The crossbar of a robot's glass fork is an aluminium bar, 145 mm deep from front to back and 640 mm wide, open on top, where valve, circuit board and cables lie in a trough. Its rear wall is 8 mm thick, its end walls 18 mm, and the front 53 mm is mostly solid. A round ear of 62 mm radius bulges from the front, centred 15 mm behind the front edge and 113 mm to one side of the middle, with an open cable hole in it. This part closes the top. It comes off whenever the fork's tines are levelled, from above. A second hand's crossbar passes 19 mm above the bar. Nothing rests on the part. The yearly number is 60.

What limits this part is the hand that passes over it. Sheet of 1.52 mm with button heads of 2.2 mm stands 3.7 mm above the bar and leaves over 15 mm free.

It is laser cut from 5052-H32, flat and light at the end of a long arm. The outline follows the bar and its ear, but 0.3 mm further in, so no edge overhangs to catch a sleeve or a sheet.

Eight M4 screws hold it: four along the rear wall, two in the solid front and one in each end. The rear ones stand in the middle of the 8 mm wall, 4 mm from the bar's edge. With holes of 4.5 mm, about 1.5 mm of sheet remains outside them, which is little but carries nothing.

There are no openings for the levelling screws. Eight screws are quickly undone, and a closed lid keeps dust in.

The part in CadQuery (millimetres):

```python
"""Lower bar lid. x runs forward from the ear's centre, 15 behind the bar's front edge, y from the bar's middle toward the ear, and z up from the bar's top."""

import cadquery as cq

CLEAR = {3: 3.4, 4: 4.5, 5: 5.5, 6: 6.6, 8: 9, 10: 11, 12: 13.5}
SKIN = 1.52


def grid(xs, ys):
    return [(x, y) for x in xs for y in ys]


SHOULDER_Y = 113
BAR_X = (-130, 15)
BAR_HALF = 320
POST_RADIUS = 60

LOWER_WRIST = (0, SHOULDER_Y)
LOWER_LID_SCREWS = grid((BAR_X[0] + 4,), (-230, -80, 80, 230)) + grid((BAR_X[1] - 4,), (-110, 30)) + grid((-58,), (-311, 311))


def bar_lid(inset=0):
    """This lid takes the lower crossbar's outline, with the round ear."""
    x0, x1, half = BAR_X[0] + inset, BAR_X[1] - inset, BAR_HALF - inset
    ear = cq.Workplane("XY").center(*LOWER_WRIST).circle(POST_RADIUS + 2 - inset).extrude(SKIN)
    return (
        cq.Workplane("XY")
        .moveTo((x0 + x1) / 2, 0)
        .rect(x1 - x0, 2 * half)
        .extrude(SKIN)
        .edges("|Z")
        .fillet(4 - inset)
        .union(ear)
        .edges("|Z")
        .edges(cq.selectors.BoxSelector((x1 - 0.1, 0, -1), (x1 + 0.1, 200, SKIN + 1)))
        .fillet(10 + inset)
    )


lid = (
    bar_lid(0.3)
    .faces(">Z")
    .workplane(origin=(0, 0, 0))
    .pushPoints(LOWER_LID_SCREWS)
    .hole(CLEAR[4])
)

result = lid
```
